- Closes an oblong window low in the front of a medical cart, and forms a shallow recess there, at least 8 mm deep.
- The window is 164 mm long and 52 mm high with fully round ends, in a formed cover 3.6 mm thick.
- It goes in from inside the cover. Nothing may stand out past the cover's face.
- Free depth behind the cover: 35 mm.
- No load but a hand wiping it down.
- 200 a year, in a colour that differs from the cover's.

At 200 a year a mould isn't worth making, so this is sintered from PA12 powder and then painted.

A flange 176 x 64 mm and 2 mm thick bears on the cover's inside. It reaches 6 mm past the window all round, which gives the glue its area and backs the gap round the piece. In front of it, a rim of 163 x 51 mm centres the piece in the window with 0.5 mm of play a side. It needs that much over this length: sintering holds about 0.3%, which is 0.5 mm on 163 mm, and the paint adds some 0.1 mm more, so the longest pieces come to 163.6 mm and still go in. With 0.25 mm a side they would come to 164.1 mm, and wouldn't. The rim stops 1 mm short of the cover's outer face, so tolerance in the formed sheet can't make it stand proud. That last 1 mm of the window's cut edge stays in sight, and has to be trimmed clean.

The recess is 160 x 48 mm and its floor lies 9 mm behind the cover's face. The floor is 2 mm thick, and the whole piece takes 7.4 mm of the depth behind the cover. A 3 mm radius round the floor keeps dirt out of the corner.

The model, in FreeCAD:

```python
"""Front insert. z = 0 on the cover's inside."""

import FreeCAD as App
import Part
from FreeCAD import Vector

SKIN = 3.6
INSERT_L = 164
INSERT_H = 52
INSERT_DEPTH = 9


def slot(length, height, bottom, top):
    r = height / 2
    x = length / 2 - r
    a = Vector(-x, -r, bottom)
    b = Vector(x, -r, bottom)
    c = Vector(x, r, bottom)
    d = Vector(-x, r, bottom)
    wire = Part.Wire([
        Part.LineSegment(a, b).toShape(),
        Part.Arc(b, Vector(length / 2, 0, bottom), c).toShape(),
        Part.LineSegment(c, d).toShape(),
        Part.Arc(d, Vector(-length / 2, 0, bottom), a).toShape(),
    ])
    return Part.Face(wire).extrude(Vector(0, 0, top - bottom))


floor = SKIN - INSERT_DEPTH

piece = slot(INSERT_L + 12, INSERT_H + 12, -2, 0)
piece = piece.fuse(slot(INSERT_L + 4, INSERT_H + 4, floor - 2, 0))
piece = piece.fuse(slot(INSERT_L - 1, INSERT_H - 1, 0, SKIN - 1))  # play for the sintering's scatter and the paint
piece = piece.removeSplitter()
piece = piece.cut(slot(INSERT_L - 4, INSERT_H - 4, floor, SKIN))
piece = piece.makeFillet(3, [e for e in piece.Edges if abs(e.CenterOfMass.z - floor) < 1e-4])

result = piece
Part.show(result)
```
